The fan wheel of an air shower needs its rear disc, which joins nine blades to the motor. Coordinates are from the motor's axis; depth counts from the end face of its rotor.

- Rotor: a centring pilot 20 mm across and 2 mm long, and four M5 threads on a 70 mm circle.
- Torque up to 2.3 N·m at 2,750 rpm.
- Blades: flat steel, 66 mm long and 1.5 mm thick, the first with its middle at x = 86, y = -74 and its length along y, the others every 40 degrees. Each has a tab 20 mm long that stands out 1.5 mm toward this part.
- Each blade weighs 0.036 kg and pulls outward with 336 N, half of it on this part.
- The wheel leaves its housing through a 286 mm opening. The housing's rear wall is 18.5 mm behind the rotor's face.
- The finished wheel must run true enough to balance.
- Yearly number: 800.

The blades' outer corners reach a radius of 138 mm and the opening allows 143 mm. A 280 mm disc covers the blades by 2 mm and still passes with 3 mm all round.

Nine slots of 1.7 x 20.2 mm take the tabs with 0.2 mm of play, so the blades place themselves for welding and no jig has to set their angle. Between a slot and the rim at least 19 mm of metal remain against the 168 N that each blade puts on this disc.

The disc is 2 mm DC01, as thick as the pilot is long, so the pilot centres it over its full length. Laser cutting makes outline and slots in one go. The 20 mm bore is reamed afterwards, because a loose fit there would throw the whole wheel off centre.

The four 5.5 mm holes only clamp and drive: 2.3 N·m / (4 x 0.035 m) = 16 N a screw. The wheel is zinc plated after welding, then balanced.

CAD program (FreeCAD, mm):

```python
"""Wheel plate. Its rear face lies on z = 0 and the rotor's end face on z = 2; the blades stand on that side, toward +z."""

import math

import FreeCAD as App
import Part
from FreeCAD import Vector

STOUT = 1.5  # thickness of the blades
CLOSE_FIT = 0.2
CLEAR = {3: 3.4, 4: 4.5, 5: 5.5, 6: 6.6, 8: 9, 10: 11, 16: 17.5}  # ISO 273 medium
WHEEL_D = 280
WHEEL_PLATE_T = 2
BLADES = 9
BLADE_TAB = 20
BLADE_AT = (86, -74)  # middle of a flat blade that leans backward
MOTOR_CIRCLE = 70
ROTOR_PILOT = 20


def circle_of(diameter, count, start=0):
    angles = [math.radians(start + n * 360 / count) for n in range(count)]
    return [Vector(diameter / 2 * math.cos(a), diameter / 2 * math.sin(a), 0) for a in angles]


MOTOR_SCREWS = circle_of(MOTOR_CIRCLE, 4, 45)


def pierce(shape, places, diameter, reach=5):
    """Holes through what lies within reach of each place, along its z."""
    return shape.cut([Part.makeCylinder(diameter / 2, 2 * reach, p - Vector(0, 0, reach)) for p in places])


def wheel_disc(bore, t):
    """A side of the wheel, slotted for the blades' tabs."""
    side = Part.makeCylinder(WHEEL_D / 2, t)
    side = pierce(side, [Vector(0, 0, 0)], bore)
    length, width = STOUT + CLOSE_FIT, BLADE_TAB + CLOSE_FIT
    x, y = BLADE_AT
    slot = Part.makeBox(length, width, t + 2, Vector(x - length / 2, y - width / 2, -1))
    return side.cut([slot.rotated(Vector(0, 0, 0), Vector(0, 0, 1), n * 360 / BLADES) for n in range(BLADES)])


plate = wheel_disc(ROTOR_PILOT, WHEEL_PLATE_T)
plate = pierce(plate, MOTOR_SCREWS, CLEAR[5])

result = plate
Part.show(result)
```
